Design the driven wheel of the first gear stage in the robot's base. It bolts to the hollow input of a reducer and runs in grease.

Datum is the end face of that input; away from the reducer is positive. The input is 68 mm outside and 46 mm inside, with six M4 threads on a 57 mm circle. A fixed cable tube, 42 mm across, passes through the middle. The pinion has 25 teeth of module 1.5 at 20°. Its axis is 75 mm from the wheel's, and its teeth reach from −3.5 to +11.5 mm. The gear case leaves a radius of 61.5 mm.

The wheel passes up to 15 N m, in both directions, at up to 1,070 rpm. Play between the teeth shows up at the tool, so it must stay small for years. Yearly need: 800.

The centre distance fixes the count: 2 × 75 / 1.5 − 25 = 75 teeth, on a 112.5 mm pitch circle. The tips reach 57.75 mm radius, 3.75 mm inside the case.

The tooth force is 15 / 0.05625 = 267 N. Over a 12 mm face that is a light bending load, so wear decides the material. I hob the teeth in 16MnCr5 and case harden them, so that play does not grow. Each tooth is 0.06 mm thinner than nominal, for running clearance.

The face lies from −2 to +10 mm, inside the pinion's width, so small errors in height cost no contact. The 2 mm that reach back form a 68 mm pilot over the reducer input. It is ground after hardening, because heat treatment distorts it and any offset there would make the play vary at each turn. Six 4.5 mm holes take the screws. The 48 mm bore clears the cable tube by 3 mm all round.

The part in build123d (millimetres):

```python
"""J1 gear wheel."""

import math
from collections import namedtuple
from build123d import *

J2_FORWARD, J2_HEIGHT = 50, 509
UPPER_ARM = 425
ELBOW_OFFSET = 125
FOREARM = 447
RANGES = {1: (-170, 170), 2: (-98, 80), 3: (-80, 95), 4: (-180, 180), 5: (-120, 120), 6: (-360, 360)}
SQUEEZED = 0.8
COVER_RIM, SHOULDER_D = 3, 4  # shoulder screws hold a cover's rim on foam, and set its squeeze
LEAD = 0.5  # lead-in chamfers
CLEARANCE = {3: 3.4, 4: 4.5, 5: 5.5, 6: 6.6, 8: 9, 10: 11, 12: 14}
END_SCREW = {8: (3, 10), 14: (5, 16), 19: (6, 20)}  # in the tapped ends of these shafts: thread, length
SHELF_UNDER = 274
J1_FACE = 292
BOTTOM_SEAT = 24
BOX_SEAT = 239
BOX_Z = 144
BOX_FACE = 93
BOX_FLANGE = 6
BATTERY_Y = -38
BATTERY_COVER = (112, 50)
BOTTOM_T = 4
DISC_TOP = 366
TURRET_FAR = 30
J2_FACE = -61  # output face of the reducer
BLOCK_X = 16
BLOCK_BACK = -55
BLOCK_EAR = (46, 25)
BLOCK_EAR_T = 8
Ring = namedtuple("Ring", "od bore seat")
SHOULDER_RING, ELBOW_RING, RING_T = Ring(130, 68, -90), Ring(99, 46, -106), 6
J3_FACE = -76
CLAMP_Z = 163
CLAMP_SEAT = -128
CLAMP_SCREW = 47
CLAMP_T = 4
ELBOW_R = 69
ELBOW_REAR = 72
ELBOW_TOP = 191
ELBOW_NEAR = -56
ELBOW_FAR = 72
J3_MOTOR_FACE = -10
J4_FACE = -89
J4_WEB = -79
J4_PLATE_SEAT, J4_POST_Y, J4_POST_Z = -36, 50, 27
INLET = (29, 142)
INLET_PLATE = (76, 86)
INLET_T = 6
FORK_REAR = -194
FORK_NEAR = -76
FORK_FAR = 86
J5_FACE = -36
J5_PLATE_SEAT = -62
STUB_SEAT = 69
HATCH_X = -276
HATCH_SEAT = -50.5
WRIST_REAR = 63
WRIST_END = -107
WRIST_WEB = -28
CAP_H = 16
J6_FACE, J6_MOTOR_FACE, ADAPTER_T = -104, -66, 4
Servo = namedtuple("Servo", "frame length flange spigot pcd m shaft shaft_l brake encoder outlet")
SERVO_750 = Servo(80, 126, 10, 70, 90, 6, 19, 35, 30, 26, "front")
SERVO_400 = Servo(60, 118, 8, 50, 70, 5, 14, 30, 26, 22, "front")
SERVO_200 = SERVO_400._replace(length=92, brake=22, encoder=20, outlet="side")
SERVO_100 = Servo(40, 95, 5, 30, 46, 4, 8, 25, 24, 22, "rear")
Reducer = namedtuple("Reducer", "out_d out_l out_pcd out_n out_m nose body flange_at flange_t od pcd n m back length shaft bore tip")
J1_REDUCER = Reducer(118, 30, 98, 8, 8, 5, 134, 26, 12, 164, 149, 12, 6, 134, 60, 54, 46, 32)
J2_REDUCER = Reducer(124, 31, 111, 16, 6, 9, 134, 40, 12, 159, 147, 16, 6, 132, 65, 30, 19, -86)
J3_REDUCER = Reducer(93, 38, 83, 16, 5, 20, 99, 36, 9, 119, 110, 12, 4, 96, 53, 24, 14, -61)
J4_REDUCER = Reducer(62, 22, 46, 8, 4, 4, 74, 14, 8, 95, 84, 12, 3, 74, 47, 26, 21, 29)
J5_REDUCER = Reducer(54, 21, 40, 12, 3, 14.5, 62, 22, 7, 78, 71, 12, 3, 54, 33, 8, 0, -53)
J6_REDUCER = Reducer(54, 14, 47, 8, 3, 4, 62, 14, 7, 78, 71, 8, 3, 54, 29, 14, 8, -34)
J1_INPUT, J4_INPUT = (68, 57), (34, 27.5)  # input end and its bolt circle
STOP_RADIUS = 124
STOP_ANGLE = 73
STOP_SEAT = 312
HOLDER = (72, 29)
HOLDER_T = 24
HOLDER_SCREWS = 48
Stop = namedtuple("Stop", "reducer screws width height turns")  # turns: of the arm against the housing, counterclockwise from the arm's side
J2_STOP = Stop(J2_REDUCER, range(10, 15), 11, 26, (-RANGES[2][1], -RANGES[2][0]))
J3_STOP = Stop(J3_REDUCER, range(2, 6), 9, 24, RANGES[3])
MODULE, PINION_TEETH, WHEEL_TEETH, BACKLASH = 1.5, 25, 75, 0.06
GEAR_CENTRES = MODULE * (PINION_TEETH + WHEEL_TEETH) / 2
WHEEL_W = 12
J1_MOTOR_FACE = 230
CASE_FLANGE = 8
J4_CENTRES = 100.4
J5_CENTRES = 130.5
PLATE_T = 6
Socket = namedtuple("Socket", "at shell hole flange screws rings male", defaults=[False])
SIGNAL_SOCKET = Socket((-38, 26), 34.9, 35.5, 41.3, 31.75, ((0, 1), (11, 6), (22, 12)))  # MIL-DTL-5015 MS3102 22-14
POWER_SOCKET = Socket((38, 26), 44.5, 45, 50.8, 39.7, ((0, 1), (10, 6), (20, 12), (30, 18)), male=True)  # MIL-DTL-5015 MS3102 28-21P
SOCKETS = (SIGNAL_SOCKET, POWER_SOCKET)
BOARD, BOARD_T, BOARD_Y, BOARD_BOSS = (124, 52), 1.6, -29, 10
Clip = namedtuple("Clip", "d reach run arc")  # rubber-lined P-clips: the bundle, from it to the screw, the rubber's straight and its arc
LARGE_CLIP = Clip(11, 13.5, 5.6, 287)
MIDDLE_CLIP = Clip(7, 12, 4.4, 278)
CLIP_T = 0.8
CLIP_LINER = 1.5
CLIP_LEGS = 1.8
WAYS = {"+X": ((1, 0, 0), (0, 1, 0)), "-X": ((-1, 0, 0), (0, 1, 0)), "+Y": ((0, 1, 0), (1, 0, 0)),
        "-Y": ((0, -1, 0), (1, 0, 0)), "+Z": ((0, 0, 1), (1, 0, 0)), "-Z": ((0, 0, -1), (1, 0, 0))}
DOWN = (Align.CENTER, Align.CENTER, Align.MAX)


def facing(way, x=0, y=0, z=0):
    """A seat: a face at x, y, z that looks the given way."""
    return Plane((x, y, z), z_dir=WAYS[way][0], x_dir=WAYS[way][1]).location


def polar(r, angle, x=0, y=0):
    return x + r * math.cos(math.radians(angle)), y + r * math.sin(math.radians(angle))


def bolt_circle(pcd, count, start=0):
    return [polar(pcd / 2, start + 360 * k / count) for k in range(count)]


def grid(w, h, x=0, y=0):
    return [(x + i * w / 2, y + j * h / 2) for i, j in ((-1, -1), (1, -1), (1, 1), (-1, 1))]


def clip_rise(clip):
    """From its seat to the middle of the bundle."""
    return clip.d / 2 + CLIP_LINER + CLIP_T


J1_AT = facing("-Z", z=J1_FACE)
J2_AT = facing("-Y", -J2_FORWARD, J2_FACE, J2_HEIGHT)
J3_AT = facing("-Y", y=J3_FACE)
J4_AT = facing("+X", J4_FACE)
J6_AT = facing("-X", J6_FACE)
J1_MOTOR_AT = facing("-Z", GEAR_CENTRES, 0, J1_MOTOR_FACE)
J2_MOTOR_AT = facing("+Y", -J2_FORWARD, TURRET_FAR, J2_HEIGHT)
J3_MOTOR_AT = facing("+Y", y=J3_MOTOR_FACE)
J4_MOTOR_AT = facing("+X", J4_PLATE_SEAT + PLATE_T, J4_CENTRES, ELBOW_OFFSET)
J5_MOTOR_AT = facing("+Y", J5_CENTRES - FOREARM, J5_PLATE_SEAT)
J6_MOTOR_AT = facing("+X", J6_MOTOR_FACE) * Rot(0, 0, 180)
J5_PLATE_AT = facing("-Y", J5_CENTRES - FOREARM, J5_PLATE_SEAT)
BOX_PAD = facing("+X", BOX_SEAT, 0, BOX_Z)
BOX_AT = BOX_PAD * Pos(0, 0, SQUEEZED)
BOX_INSIDE = BOX_FACE - 7
BOARD_AT = BOX_AT * Pos(0, BOARD_Y, BOX_INSIDE - BOARD_BOSS) * Rot(0, 180, 0)
BATTERY_AT = BOX_AT * Pos(0, BATTERY_Y, BOX_FACE)
STOP_PIN = polar(STOP_RADIUS, STOP_ANGLE)
HOLDER_AT = facing("+Y", STOP_PIN[0], STOP_PIN[1] - HOLDER_T / 2, STOP_SEAT - HOLDER[1] / 2)
BLOCK_AT = Pos(BLOCK_X, BLOCK_BACK, DISC_TOP)
INLET_AT = facing("-Y", INLET[0], ELBOW_NEAR, INLET[1])
HATCH_AT = facing("-Z", HATCH_X, 0, HATCH_SEAT)
TOP_COVER, TOP_COVER_T = (ELBOW_R + ELBOW_REAR - 1, ELBOW_FAR - ELBOW_NEAR), 5
TOP_COVER_AT = facing("+Z", ELBOW_REAR - TOP_COVER[0] / 2, ELBOW_FAR - TOP_COVER[1] / 2, ELBOW_TOP)
SHEET = 2
J1_CLIPS_Z, CLIP_SPACER = (62, 414), 20
BRACKET_T = 4
BRACKET_HOLES = [(27, -6), (27, 6)]
BRACKET_CLIP = J1_MOTOR_FACE - J1_CLIPS_Z[0]
BRACKET_AT = Pos(-clip_rise(LARGE_CLIP) - CLIP_SPACER, LARGE_CLIP.reach, J1_MOTOR_FACE) * Rot(0, 180, 0)  # it hangs from the gear case
FORK_SCREW_R = 44.3
FORK_SCREWS = [(-FOREARM - FORK_SCREW_R, 0), *grid(147, 2 * FORK_SCREW_R, -274.5)]
Bolts = namedtuple("Bolts", "m length link seat points grip shouldered washer", defaults=[False, False])


def flange_bolts(r, length, link, at, under=0, without=()):
    points = [p for k, p in enumerate(bolt_circle(r.pcd, r.n)) if k not in without]
    return Bolts(r.m, length, link, at * Pos(0, 0, -r.flange_at - r.flange_t - under), points, r.flange_t + under)


def stop_bolts(stop, length, link, at):
    r = stop.reducer
    return flange_bolts(r, length, link, at)._replace(points=[bolt_circle(r.pcd, r.n)[k] for k in stop.screws], grip=r.flange_t + stop.height)


def cover_bolts(link, at, points):
    return Bolts(3, COVER_RIM + 5, link, at, points, COVER_RIM, True)


def clip_bolt(link, at, spacer=0):
    return Bolts(5, 30 if spacer else 8, link, at, [(0, 0)], CLIP_LEGS + spacer)


def output_bolts(r, length, link, at, grip):
    return Bolts(r.out_m, length, link, at, bolt_circle(r.out_pcd, r.out_n), grip)


def motor_bolts(s, length, link, at):
    return Bolts(s.m, length, link, at, bolt_circle(s.pcd, 4, 45), s.flange)


def shaft_end(s):
    return facing("-Z", z=-s.shaft_l)


def shaft_bolt(s, link, at):
    """Draws the floor of a reducer's input onto the end of the motor's shaft."""
    m, length = END_SCREW[s.shaft]
    return Bolts(m, length, link, at * shaft_end(s), [(0, 0)], length - 2 * m)


CHEEK_CLIPS = (-366, 76, 23)
CROSSWISE = Rot(0, 0, 90)
BOLTS = {
    "under J1": clip_bolt("base", BRACKET_AT * facing("-X", z=BRACKET_CLIP), CLIP_SPACER),
    "over J1": clip_bolt("turret", facing("+Y", -LARGE_CLIP.reach, -clip_rise(LARGE_CLIP), J1_CLIPS_Z[1]) * Rot(0, 0, 180)),
    "behind J4": clip_bolt("elbow", facing("+Z", 42, 29, ELBOW_OFFSET - clip_rise(MIDDLE_CLIP)) * CROSSWISE),
    "before J4": clip_bolt("forearm", facing("-Z", -286, -MIDDLE_CLIP.reach, 35) * CROSSWISE),
    "cheek": clip_bolt("forearm", facing("+Y", *CHEEK_CLIPS) * CROSSWISE.inverse()),
    "cheek signal": clip_bolt("forearm", facing("+Y", *CHEEK_CLIPS[:2], -CHEEK_CLIPS[2]) * CROSSWISE),
    "wrist": clip_bolt("wrist", facing("+X", 36, 0, 28.5) * CROSSWISE),
    "wrist signal": clip_bolt("wrist", facing("+X", 50, 2, -26) * Rot(0, 0, -135)),
    "J1 stop": Bolts(10, 40, "base", HOLDER_AT, grid(HOLDER_SCREWS, 0)[:2], HOLDER_T),
    "J1 flange": flange_bolts(J1_REDUCER, 25, "turret", J1_AT),
    "J1 carrier": output_bolts(J1_REDUCER, 30, "base", J1_AT, J1_FACE - SHELF_UNDER),
    "J1 wheel": Bolts(4, 16, "J1 input", J1_AT * Pos(0, 0, J1_REDUCER.tip), bolt_circle(J1_INPUT[1], 6), WHEEL_W - 2),
    "J1 motor": motor_bolts(SERVO_750, 20, "base", J1_MOTOR_AT),
    "gear case": Bolts(6, 20, "base", facing("-Z", z=SHELF_UNDER), [(-66, -36), (-66, 36), (20, -73), (20, 73), (119, -49), (119, 49)], CASE_FLANGE),
    "bottom cover": Bolts(4, 12, "base", facing("-Z", z=BOTTOM_SEAT),
                          [polar(106, 150), polar(106, 210), *grid(180, 212, 100), *grid(0, 212, 100)[1:3], *grid(0, 80, 221)[1:3]], BOTTOM_T),
    "bracket": Bolts(4, 12, "base", BRACKET_AT, BRACKET_HOLES, BRACKET_T),
    "box": Bolts(4, 16, "base", BOX_PAD, grid(176, 120), BOX_FLANGE),
    "sockets": Bolts(3, 10, "base", BOX_AT * Pos(0, 0, BOX_FACE), [p for s in SOCKETS for p in grid(s.screws, s.screws, *s.at)], 3 + SQUEEZED),
    "battery cover": Bolts(3, 10, "base", BATTERY_AT, grid(BATTERY_COVER[0] - 12, BATTERY_COVER[1] - 14), COVER_RIM),
    "board": Bolts(3, 8, "base", BOARD_AT, grid(BOARD[0] - 10, BOARD[1] - 10), BOARD_T),
    "J2 flange": flange_bolts(J2_REDUCER, 25, "turret", J2_AT, without=J2_STOP.screws),
    "J2 stop": stop_bolts(J2_STOP, 50, "turret", J2_AT),
    "J2 output": output_bolts(J2_REDUCER, 45, "upper arm", facing("-Y", y=J2_FACE), J2_FACE - SHOULDER_RING.seat + RING_T),
    "J2 motor": motor_bolts(SERVO_750, 20, "turret", J2_MOTOR_AT),
    "J2 shaft": shaft_bolt(SERVO_750, "J2 rotor", J2_MOTOR_AT),
    "J2 cover": cover_bolts("turret", J2_MOTOR_AT, [(0, -58), (-58, -40), (58, -40), (-58, 48), (58, 48), (121, 80), (-31, 124), (121, 124)]),
    "block": Bolts(5, 14, "turret", BLOCK_AT, [(-45, -48), (45, -48)], 5),
    "block ear": Bolts(5, 16, "turret", BLOCK_AT * facing("-Y"), [BLOCK_EAR], BLOCK_EAR_T),
    "clamp": Bolts(5, 16, "upper arm", facing("-Y", 0, CLAMP_SEAT, CLAMP_Z), [(CLAMP_SCREW, 0)], CLAMP_T),
    "J3 flange": flange_bolts(J3_REDUCER, 16, "elbow", J3_AT, without=J3_STOP.screws),
    "J3 stop": stop_bolts(J3_STOP, 40, "elbow", J3_AT),
    "J3 output": output_bolts(J3_REDUCER, 45, "upper arm", facing("-Y", 0, J3_FACE, UPPER_ARM), J3_FACE - ELBOW_RING.seat + RING_T),
    "J3 motor": motor_bolts(SERVO_400, 16, "elbow", J3_MOTOR_AT),
    "J3 shaft": shaft_bolt(SERVO_400, "J3 rotor", J3_MOTOR_AT),
    "inlet": Bolts(4, 12, "elbow", INLET_AT, grid(INLET_PLATE[0] - 16, INLET_PLATE[1] - 12), INLET_T),
    "top cover": Bolts(4, 12, "elbow", TOP_COVER_AT, grid(TOP_COVER[0] - 28, TOP_COVER[1] - 28), TOP_COVER_T),
    "J4 flange": flange_bolts(J4_REDUCER, 16, "forearm", J4_AT),
    "J4 output": output_bolts(J4_REDUCER, 16, "elbow", Pos(0, 0, ELBOW_OFFSET) * J4_AT, J4_WEB - J4_FACE),
    "J4 tube": Bolts(3, 6, "forearm", facing("-X", J4_FACE - J4_REDUCER.length), bolt_circle(32, 4, 45), 3),
    "J4 pulley": Bolts(3, 20, "J4 input", J4_AT * Pos(0, 0, J4_REDUCER.tip), bolt_circle(J4_INPUT[1], 6), 14.5),
    "J4 motor": motor_bolts(SERVO_200, 14, "elbow", J4_MOTOR_AT),
    "J4 plate": Bolts(5, 16, "elbow", facing("+X", J4_PLATE_SEAT, J4_POST_Y, ELBOW_OFFSET), [(0, -J4_POST_Z), (0, J4_POST_Z)], PLATE_T, washer=True),
    "J5 flange": Bolts(3, 12, "forearm", facing("-Y", -FOREARM, J5_FACE - J5_REDUCER.flange_at), bolt_circle(J5_REDUCER.pcd, J5_REDUCER.n), J5_REDUCER.flange_t),
    "J5 output": output_bolts(J5_REDUCER, 12, "wrist", facing("+Y", y=J5_FACE), WRIST_WEB - J5_FACE),
    "J5 motor": motor_bolts(SERVO_100, 12, "forearm", J5_MOTOR_AT),
    "J5 plate": Bolts(4, 14, "forearm", J5_PLATE_AT, grid(80, 44, 12.5), PLATE_T, washer=True),
    "J5 draw": Bolts(3, 35, "forearm", facing("+X", FORK_REAR - 32, J5_PLATE_SEAT - PLATE_T / 2), [(0, 0)], 28),
    "stub": Bolts(4, 10, "forearm", facing("+Y", -FOREARM, STUB_SEAT), bolt_circle(65, 4, 45), 4),
    "belt cover": cover_bolts("forearm", facing("-Y", y=FORK_NEAR), FORK_SCREWS),
    "cheek cover": cover_bolts("forearm", facing("+Y", y=FORK_FAR), FORK_SCREWS),
    "hatch": cover_bolts("forearm", HATCH_AT, grid(136, 78)),
    "J6 flange": flange_bolts(J6_REDUCER, 16, "wrist", J6_AT, ADAPTER_T),
    "J6 motor": motor_bolts(SERVO_100, 12, "wrist", J6_MOTOR_AT),
    "J6 shaft": shaft_bolt(SERVO_100, "J6 rotor", J6_MOTOR_AT),
    "tool flange": output_bolts(J6_REDUCER, 12, "flange", J6_AT, 6),
    "end cap": Bolts(3, 20, "wrist", facing("-X", WRIST_END), bolt_circle(86.5, 4, 45), CAP_H - 3.5),
    "wrist cover": Bolts(3, 8, "wrist", facing("+X", WRIST_REAR), grid(70, 70), SHEET),
}


def outline(*corners):
    """A sketch through corners (x, y) or (x, y, radius)."""
    with BuildSketch() as sketch:
        points = [c[:2] for c in corners]
        turning = sum(a[0] * b[1] - a[1] * b[0] for a, b in zip(points, points[1:] + points[:1]))
        Polygon(*(points if turning > 0 else points[::-1]), align=None)
        for x, y, *radius in corners:
            if radius and radius[0]:
                fillet(sketch.vertices().sort_by_distance((x, y))[0], radius[0])
    return sketch.sketch


def turned(*corners):
    """Corners (radius, z) revolved about z."""
    with BuildPart() as body:
        revolve(Plane.XZ * outline(*corners), Axis.Z)
    return body.part


def cut(*bodies):
    for body in bodies:
        add(body, mode=Mode.SUBTRACT)


def drill(seat, points, d, depth, above=0):
    with Locations(*[seat * Pos(x, y, above) for x, y in points]):
        Cylinder(d / 2, depth + above, align=DOWN, mode=Mode.SUBTRACT)


def bore(seat, d, depth):
    """A seat with its lead-in."""
    cut(seat * turned((0, -depth), (d / 2, -depth), (d / 2, -LEAD), (d / 2 + LEAD, 0), (0, 0)))


def clear_size(b):
    return CLEARANCE[SHOULDER_D if b.shouldered else b.m]


def clear(b, above=0):
    drill(b.seat * Pos(0, 0, b.grip), b.points, clear_size(b), b.grip, above)


def own(name):
    """A screwed joint as seen from the piece that lies on its seat."""
    return BOLTS[name]._replace(seat=Location())


def gear_teeth(teeth):
    """Involute teeth, 20 degrees, one of them on +x."""
    pitch, pressure = MODULE * teeth / 2, math.radians(20)
    base, root, tip = pitch * math.cos(pressure), pitch - 1.25 * MODULE, pitch + MODULE

    def half(r):
        a = math.acos(min(base / r, 1))
        return math.degrees((math.pi * MODULE / 2 - BACKLASH) / (2 * pitch) + math.tan(pressure) - pressure - math.tan(a) + a)

    low = max(base, root + 0.3)
    with BuildLine() as tooth:
        for side in (-1, 1):
            Line(polar(root, side * half(root)), polar(low, side * half(low)))
            ThreePointArc(*[polar(r, side * half(r)) for r in (low, pitch, tip)])
        Line(polar(tip, -half(tip)), polar(tip, half(tip)))
        Line(polar(root, half(root)), polar(root, 360 / teeth - half(root)))
    with BuildSketch() as sketch:
        make_face([Rot(0, 0, 360 * k / teeth) * edge for k in range(teeth) for edge in tooth.edges()])
    return sketch.sketch


WHEEL_BORE = 48

with BuildPart() as wheel:
    extrude(Pos(0, 0, -2) * gear_teeth(WHEEL_TEETH), amount=WHEEL_W, dir=(0, 0, 1))
    Hole(WHEEL_BORE / 2)
    bore(facing("-Z", z=-2), J1_INPUT[0], 2)
    clear(own("J1 wheel"))

result = wheel.part
```
